Behind the pod on a robot's hand stands a wall that carries a safety hood in front and electronics at the back. Heights z count from the hand's top, x from the middle. The hand holds it by M5 screws at x = 0 and ±60 and 4 mm dowels at ±44, all 5 mm behind its front face. Two braces, 8 mm thick, stand behind it at x = ±93, with M4 screws at z = 9, 160 and 275; the lowest also hold a plate in front. The hood takes M5 screws at (±92, 93), (±92, 108) and (±87, 75); a tipping pod may load it with 88 N, 98 mm in front. A circuit board needs M3 threads at x = -45 and 55, z = 52 and 112, and an amplifier rail M4 threads at (±31, 253). A sensor, 10.8 x 31 mm, looks forward through the wall at (-48, 240); its bracket needs M3 threads at (-68, 232) and (-68, 248). In front, the plate at the foot needs two more M3 threads at (±51, 43), a bar for the pod's pads an M5 thread at (0, 106) and a reflector M3 threads at (±26, 309). At the back, a cover needs M3 threads at x = 0 and ±25, z = 337, and an earth lead an M4 thread at (-43, 275). Another sensor's lead comes through a grommet in a 6.5 mm hole at (-93, 48), where the brace is slotted. The hood's roof is at z = 364. 120 a year.

So many things screw to both faces that a solid plate serves best: 6061, 200 mm wide, 345 mm high and 10 mm thick. It is milled with its foot square to its face, so that it sits flat on the hand; the braces, which stand 140 mm deep on the hand, set how upright the wall stands.

The thickness follows from the threads. An M5 thread in the foot keeps 2.5 mm of metal on each side, and the hood's threads can be 10 mm deep. Strength is no issue: 88 N x 98 mm = 8.6 N m, over 200 x 10² / 6 = 3,333 mm³, is 2.6 MPa in the full section.

The braces' upper screws are countersunk and lie flush in front. The sensor gets a window of 13.8 x 34 mm, 1.5 mm larger all round. The top stays 19 mm below the hood's roof.

The model, in CadQuery:

```python
"""Upright."""

import cadquery as cq


def grid(firsts, seconds):
    return [(a, b) for a in firsts for b in seconds]


def both(half, middle=0):
    return (middle - half, middle + half)


def shifted(points, by):
    return [(a + by[0], b + by[1]) for a, b in points]


PITCH = {3: 0.5, 4: 0.7, 5: 0.8, 6: 1, 8: 1.25, 12: 1.75}
CLEARANCE = {3: 3.4, 4: 4.5, 5: 5.5, 6: 6.6, 8: 9}
EASY = 0.02
UPRIGHT_W, UPRIGHT_T, UPRIGHT_H = 200, 10, 345
UPRIGHT_FOOT_XS, UPRIGHT_DOWELS = (-60, 0, 60), grid(both(44), [UPRIGHT_T / 2])
CHEEK_X = 93
CHEEK_FRONT_ZS = (160, 275)
FOOT_SCREW_Z = 9
CASE_LIP_SCREWS = grid((-25, 0, 25), [337])
FOOT_SCREWS = grid(both(51), [43])
BAR_Z = 106
HOOD_SCREWS = [*grid(both(92), (93, 108)), *grid(both(87), [75])]
REFLECTOR_XS = both(26)
REFLECTOR_Z = 309
REFLECTOR_SCREWS = grid(REFLECTOR_XS, [REFLECTOR_Z])
AMP_RAIL_Z = 253
AMP_RAIL_XS = both(31)
UPRIGHT_EARTH = (-43, 275)
AMP_RAIL_SCREWS = grid(AMP_RAIL_XS, [AMP_RAIL_Z])
EYE, EYE_AT = (10.8, 20, 31), (-48, 240)  # the pod sensor, which looks through the upright and past the hood's leg
EYE_BRACKET_SCREWS = grid([EYE_AT[0] - 20], both(8, EYE_AT[1]))
LEAD_HOLE, LEAD_GROMMET = (-93, 48), (6.5, 4.5, 8.5, 1)
HAND_BOARD_AT = (5, 82)
HAND_BOARD_HOLES = grid(both(50), both(30))

eye_window = (
    cq.Workplane("XZ", origin=(EYE_AT[0], 0, EYE_AT[1]))
    .rect(EYE[0] + 3, EYE[2] + 3)
    .extrude(-UPRIGHT_T)
    .edges("|Y")
    .fillet(2)
)

plate = (
    cq.Workplane("XZ")
    .moveTo(0, UPRIGHT_H / 2)
    .rect(UPRIGHT_W, UPRIGHT_H)
    .extrude(-UPRIGHT_T)
    .cut(eye_window)
)

# Tapped holes and dowel holes in the bottom edge
foot_taps = grid(UPRIGHT_FOOT_XS, [UPRIGHT_T / 2])
plate = (
    plate.copyWorkplane(cq.Workplane("XY"))
    .pushPoints(foot_taps)
    .circle(5 / 2)
    .cutBlind(12)
    .pushPoints(foot_taps)
    .circle(round(5 - PITCH[5], 1) / 2)
    .cutBlind(12 + 3 * PITCH[5])
    .pushPoints(UPRIGHT_DOWELS)
    .circle((4 + EASY) / 2)
    .cutBlind(8)
)

# Holes through from the front
plate = (
    plate.copyWorkplane(cq.Workplane("XZ"))
    .pushPoints(grid(both(CHEEK_X), CHEEK_FRONT_ZS))
    .cskHole(CLEARANCE[4], 2 * 1.12 * 4, 90)
    .pushPoints(grid(both(CHEEK_X), [FOOT_SCREW_Z]))
    .hole(CLEARANCE[4])
    .pushPoints(HOOD_SCREWS + [(0, BAR_Z)])
    .hole(5)
    .pushPoints(FOOT_SCREWS + REFLECTOR_SCREWS + CASE_LIP_SCREWS + EYE_BRACKET_SCREWS)
    .hole(3)
    .pushPoints(AMP_RAIL_SCREWS + [UPRIGHT_EARTH])
    .hole(4)
    .pushPoints(shifted(HAND_BOARD_HOLES, HAND_BOARD_AT))
    .hole(3)
    .pushPoints([LEAD_HOLE])
    .hole(LEAD_GROMMET[0])
)

result = plate
```
